In a cart's steering coupling, this yoke ties a short shaft permanently to one cross. Taking the cross's centre as datum, two 16.05 mm bearing cups lie across the axis with their rims 20 mm out and have to stay put, while the shaft, of low-carbon steel, has a 16.09 mm knurled spigot with a 0.5 mm root radius under a 21 mm collar that seats 30 mm along the axis. The facing yoke's ears reach 11.5 mm past the centre and 21.5 mm to the sides and must swing 30 degrees each way; the load is 35 N m in both directions for life and 115 N m at times, or 3,750 N on each cup, out in the wet, and we need 20,000 a year.

The shaft has to be joined for good, so I choose a steel that welds, S355, and draw a 44 mm dish from 5 mm plate. Its flat base leaves a 3 mm ledge round the collar for a fillet weld. The spigot hole is 16 mm, countersunk to clear the root radius.

The dish is trimmed to two ears with a low rim between them. The rim stops 23.5 mm from the centre; at 30 degrees the facing ears reach 11.5 cos 30° + 21.5 sin 30° = 20.7 mm.

A flat land blunts the ears' inner edges to 3.4 mm and runs on round their roots, where a sharp sheared edge would start cracks. Where the 6 mm root radius begins, an ear counted as 3.4 mm thick sees 3,750 × 17.5 / (3.4 × 24² / 6) = 201 MPa. The cup seats are reamed in line after welding, and four stakes close over each cup.

The model, in CadQuery:

```python
"""Stub yoke."""

import math

import cadquery as cq

EAR_R, EAR_TIP, BORE, BORE_SINK = 12.5, 11.5, 16, 17.4  # tip radius, reach past the cross, cup seat, and the countersink that leads the cup in
STAKE_W, STAKE_PITCH, STAKE_IN, STAKE_OUT, STAKE_DEPTH = 1.5, 4.2, 6.7, 10, 0.7
PLATE, BASE_X, DISH_OUT, DISH_R = 5, 30, 22, 8.5
RIM_X, RIM_W = 23.5, 18.5  # the low rim between the ears
ROOT_W, ROOT_FILLET = 12, 6  # an ear's half width at its root, and its radius into the rim
EAR_EDGE, EAR_EDGE_R = 14.7, 9  # the land that blunts an ear's inner edges runs on round the root
SPIGOT_HOLE = 16
SPIGOT_SINK = 17.2
CUP_TOP = 20
EAR_SIDES = (
    cq.Plane((0, 0, 0), (1, 0, 0), (0, 0, 1)),
    cq.Plane((0, 0, 0), (1, 0, 0), (0, 0, -1)),
)


def dish(inset, depth=2 * BASE_X):
    """The stub yoke's outside (inset 0) or inside (inset PLATE), before it is trimmed."""
    return (
        cq.Workplane("YZ", origin=(BASE_X - inset, 0, 0))
        .circle(DISH_OUT - inset)
        .extrude(-depth)
        .faces(">X")
        .edges()
        .fillet(DISH_R - inset)
    )


def stub_yoke_blank():
    """The drawn dish trimmed to two ears and bored, before it is staked."""
    tip_x = EAR_R - EAR_TIP + EAR_R * math.cos(math.radians(89))
    tip_y = EAR_R * math.sin(math.radians(89))
    side = (
        cq.Workplane("XY", origin=(0, 0, -2 * DISH_OUT))
        .moveTo(tip_x, tip_y)
        .threePointArc((-EAR_TIP, 0), (tip_x, -tip_y))
        .lineTo(RIM_X, -ROOT_W)
        .lineTo(RIM_X, -RIM_W)
        .lineTo(BASE_X + 1, -RIM_W)
        .lineTo(BASE_X + 1, RIM_W)
        .lineTo(RIM_X, RIM_W)
        .lineTo(RIM_X, ROOT_W)
        .close()
        .extrude(4 * DISH_OUT)
        .edges("|Z")
        .edges(cq.selectors.BoxSelector((RIM_X - 1, -ROOT_W - 1, -1), (RIM_X + 1, ROOT_W + 1, 1)))
        .fillet(ROOT_FILLET)
    )
    gap = cq.Workplane("XY").box(2 * RIM_X, 2 * DISH_OUT, 2 * EAR_EDGE).edges("|Y").fillet(EAR_EDGE_R)
    yoke = dish(0).cut(dish(PLATE)).intersect(side).cut(gap)
    for face in EAR_SIDES:
        yoke = yoke.copyWorkplane(cq.Workplane(face).workplane(offset=DISH_OUT)).cskHole(
            BORE, BORE_SINK, 90, depth=DISH_OUT
        )
    return yoke.copyWorkplane(cq.Workplane("YZ", origin=(BASE_X, 0, 0))).cskHole(SPIGOT_HOLE, SPIGOT_SINK, 90)


blank = stub_yoke_blank()
outside = DISH_OUT

yoke = blank
for face in EAR_SIDES:
    height = outside - STAKE_DEPTH - CUP_TOP
    marks = (
        cq.Workplane(face)
        .workplane(offset=CUP_TOP)
        .rarray(STAKE_IN + STAKE_OUT, STAKE_PITCH, 2, 2)
        .rect(STAKE_OUT - STAKE_IN, STAKE_W)
        .extrude(height)
        .edges("|Z")
        .fillet(0.5)
    )
    yoke = yoke.union(marks).cut(marks.translate(face.zDir * height))

result = yoke
```
